A tamping rammer's handle hangs on two rubber blocks, one each side of the crankcase. This part is the face by which a block is fixed to the case.

- The rubber is 96 mm across and is bonded to one side of this part during moulding.
- The case offers a flat pad 98 mm across with two M10 threads, 60 mm apart about its centre and 21 mm deep.
- Each screw is M10 × 45. Its head stands on a steel post, 16 mm outside and 20 mm long, which presses on this part through a hole in the rubber.
- A push of 300 N on the handle twists each block with 75 N m.
- The rubber shears and twists at every jump, 11 times a second.
- Rain, mud and some petrol.
- Yearly number: 3,000, two per machine.

The rubber needs a stiff, flat backing that bonds well and doesn't dish under the posts. A steel disc does that. It is cut by laser from S235 sheet, tumbled to take off the burrs and zinc plated against rust.

The disc is 96 mm across, like the rubber, and lies 1 mm inside the case's pad all round. It is 6.35 mm thick. With the 20 mm post, that leaves 18.6 mm of a 45 mm screw in the thread, nearly twice its diameter and short of the 21 mm bottom.

Two 11 mm holes, 60 mm apart, pass the screws. The 16 mm posts overlap them by 2.5 mm all round. The 75 N m twist puts 1.25 kN on each screw. If the clamping slipped, the hole's edge would bear 1,250 / (10 × 6.35) = 20 MPa, which is little for steel.

The model, in OpenSCAD:

```openscad
// Absorber inner plate.

$fn = 192;

ABSORBER_D = 96;
ABSORBER_PITCH = 60;
INNER_T = 6.35;
HOLE_D = 11;

eps = 0.01;

difference() {
    cylinder(d = ABSORBER_D, h = INNER_T);

    for (a = [90, 270])
        rotate(a)
            translate([ABSORBER_PITCH / 2, 0, -eps])
                cylinder(d = HOLE_D, h = INNER_T + 2 * eps);
}
```
